- What it does: cushions the end of travel between two iron links of a palletizing robot. Three places use the same pad.
- Sits on: a steel plate, 62 × 38 mm, held by two M8 screws 30 mm apart on its long centre line. Their heads, 13 mm in diameter and 8 mm high, stand on the plate.
- Struck by: a painted iron face, roughly parallel to the plate. It must not reach the screw heads.
- Worst load: the drive's peak torque, 6000 N m on a 188 mm lever, so 32 kN.
- The screws must be reachable with the pad in place.
- Contact is rare; grease and dust are about.
- 900 a year.

At 900 a year a mould isn't worth buying, and the shape is a simple block. The pad is milled from polyurethane plate, 95 Shore A, and bonded to the steel.

It uses the plate's whole 62 × 38 mm. Two 14 mm holes go right through, so that the screws can be put in with the pad already bonded. About 2030 mm² remain, and 32 kN gives 16 MPa if the whole face bears.

The thickness follows from the screw heads. They are 8 mm high, so 22 mm of pad leaves 14 mm to squeeze before iron meets steel. How far it really squeezes under 32 kN has to be tested. The upright corners are rounded 4 mm.

The part in CadQuery (millimetres):

```python
"""Elbow pad."""

import cadquery as cq

COUNTERBORE = {6: 11, 8: 14, 10: 17, 12: 19, 16: 26}

ELBOW_PAD, ELBOW_PAD_BOLTS = (62, 38, 22), [(-15, 0), (15, 0)]


result = (
    cq.Workplane("XY")
    .box(*ELBOW_PAD, centered=(True, True, False))
    .edges("|Z")
    .fillet(4)
    .faces(">Z")
    .workplane(origin=(0, 0, ELBOW_PAD[2]))
    .pushPoints(ELBOW_PAD_BOLTS)
    .hole(COUNTERBORE[8])
)
```
